- Carries the pull of a hydraulic piston to the two levers that close a subsea gripper.
- Heights are from the gripper's seat face, on its axis, with the jaws shut. The piston's outer face is 41.2 mm below, with an M14 x 1.5 thread into it. A sealed guide for a 22 mm rod lies between.
- Each lever ends in a fork 13.2 mm wide, with a bronze block 14 mm wide, 20 high and 13 thick on a pin. The pins are 28.3 mm up and 12 mm either side of the axis.
- To open, this part rises 19.2 mm and the pins move out to 22.7 mm. The blocks must slide sideways in it and be driven both up and down.
- Gripping pulls it down with 25 kN, at any opening.
- The head works in seawater and the rod in oil. One per gripper, 60 a year.

The head is a 13 mm plate with a slot open to each side, 20.16 mm high, so the blocks slide with 0.16 mm of play. The upper lips do the gripping. They reach 27 mm from the axis, and the lower ones, which only open the jaws, 21.5.

Wide open, each block pulls with 12.5 kN at 17.9 mm from the slot's floor. The head is 19 mm high there: 224 Nm / (13 x 19² / 6 mm³) = 286 MPa. The neck between the slots, 9.6 x 13 mm, sees 200 MPa. The stud's relief, 11.8 mm across, is at 229.

Those stresses and the sliding blocks call for a hard steel, so I take 420 stainless. Rod and head are one piece: the rod is turned, the head milled, then the part is hardened and tempered, and the rod ground and chromed. A hole near mid-height of the head, where bending is least, takes a zinc button against the sea. In seawater that zinc also charges the steel with hydrogen, which can crack fully hard 420 under load, and a crack here lets go of whatever the jaws hold. So the part is tempered at about 600 °C, to 34 HRC at most. It then yields near 800 MPa, 2.8 times the 286 above, and is still hard enough for bronze to slide on.

CAD program (CadQuery, mm):

```python
"""Drive yoke. The jaw piston's rod, with the slotted head in which the levers' blocks slide."""

import math
import cadquery as cq

LEFT, RIGHT = -1, 1
SIDES = (LEFT, RIGHT)


def polar(r, degrees, about=(0, 0)):
    return (about[0] + r * math.cos(math.radians(degrees)), about[1] + r * math.sin(math.radians(degrees)))


def both_halves(nodes):
    """An outline that is symmetric about its first axis, from one half of it."""
    return [*nodes, *[(x, -y) for x, y in reversed(nodes)]]


ROD_PLAY = 0.08
STUD_RELIEF = (3, 2.2)
SHOULDER_BREAK = 0.2
SEAT_FACE = 153
WEB = (68, 81)
THRUST_BEARING = 5
SPINDLE = (WEB[1] + THRUST_BEARING, 138)
JAW_FLOOR = 92.5
JAW_ROD = 22
JAW_STUD = 14
SEAT_SPIGOT = 7
OUTER_PIVOT = 37
PIVOT_Z = 27
LEVER_TAIL = 25
SWING = 52
TAIL_LEAN = -3  # degrees with the jaws shut: the tail's arm shortens as the jaws' does, so the grip is 4.7 kN shut and 4.4 kN wide open
TAIL_TIP = polar(LEVER_TAIL, 180 + TAIL_LEAN, (OUTER_PIVOT, PIVOT_Z))
JAW_STROKE = round(PIVOT_Z + polar(LEVER_TAIL, SWING - TAIL_LEAN)[1] - TAIL_TIP[1], 1)
JAW_BACK = JAW_FLOOR + 0.5  # of its piston, with the jaws shut
JAW_PISTON = round(SPINDLE[1] - SEAT_SPIGOT - JAW_BACK - JAW_STROKE, 1)
SLIDER = (14, 20, 13)
SLIDER_R = 2.4
YOKE_FOOT_Z, YOKE_LIPS, YOKE_NECK, YOKE_HEAD = 1, (21.5, 27), 4.8, 19  # the lip that opens the jaws, and the one that grips
YOKE_SLOT_Z = [round(TAIL_TIP[1] + side * (SLIDER[1] / 2 + 0.08), 2) for side in SIDES]
YOKE_OUTLINE = both_halves([(YOKE_FOOT_Z, -11), (YOKE_SLOT_Z[0] - 1, -YOKE_LIPS[0]), (YOKE_SLOT_Z[0], -YOKE_LIPS[0]), (YOKE_SLOT_Z[0], -YOKE_NECK), (YOKE_SLOT_Z[1], -YOKE_NECK),
                            (YOKE_SLOT_Z[1], -YOKE_LIPS[1]), (YOKE_SLOT_Z[1] + 6, -YOKE_LIPS[1]), (YOKE_SLOT_Z[1] + YOKE_HEAD, -11)])
YOKE_BUTTON = YOKE_SLOT_Z[1] + 10  # its anode


def stud(d, shoulder, end):
    """The outline of a fine-threaded end, from its tip to the root of its relief."""
    way = math.copysign(1, shoulder - end)
    runout, root = shoulder - STUD_RELIEF[0] * way, d - STUD_RELIEF[1]
    return [(0, end), (d - 2.4, end), (d, end + 1.2 * way), (d, runout), (root, runout), (root, shoulder)]


JAW_PISTON_Z = JAW_BACK - SEAT_FACE

shoulder, d, half = JAW_PISTON_Z + JAW_PISTON, JAW_ROD - ROD_PLAY, SLIDER[2] / 2

rod_profile = [*stud(JAW_STUD, shoulder, JAW_PISTON_Z + 0.5), (d - 2 * SHOULDER_BREAK, shoulder), (d, shoulder + SHOULDER_BREAK), (d, YOKE_FOOT_Z), (0, YOKE_FOOT_Z)]
rod = (
    cq.Workplane("XZ")
    .polyline([(diameter / 2, z) for diameter, z in rod_profile])
    .close()
    .revolve(360, (0, 0, 0), (0, 1, 0))
)

head = cq.Workplane("XZ").polyline([(x, z) for z, x in YOKE_OUTLINE]).close().extrude(half, both=True)
head = head.edges("|Y").filter(lambda e: abs(e.Center().x) < YOKE_NECK + 0.01).fillet(SLIDER_R)
head = head.edges("|Y").filter(lambda e: abs(e.Center().z - YOKE_SLOT_Z[1] - 6) < 0.01).fillet(3)
head = head.edges("|Y").edges(">Z").fillet(6)

button_hole = cq.Workplane("XZ", origin=(0, 0, YOKE_BUTTON)).circle(6 / 2).extrude(half, both=True)

result = rod.union(head).cut(button_hole)
```
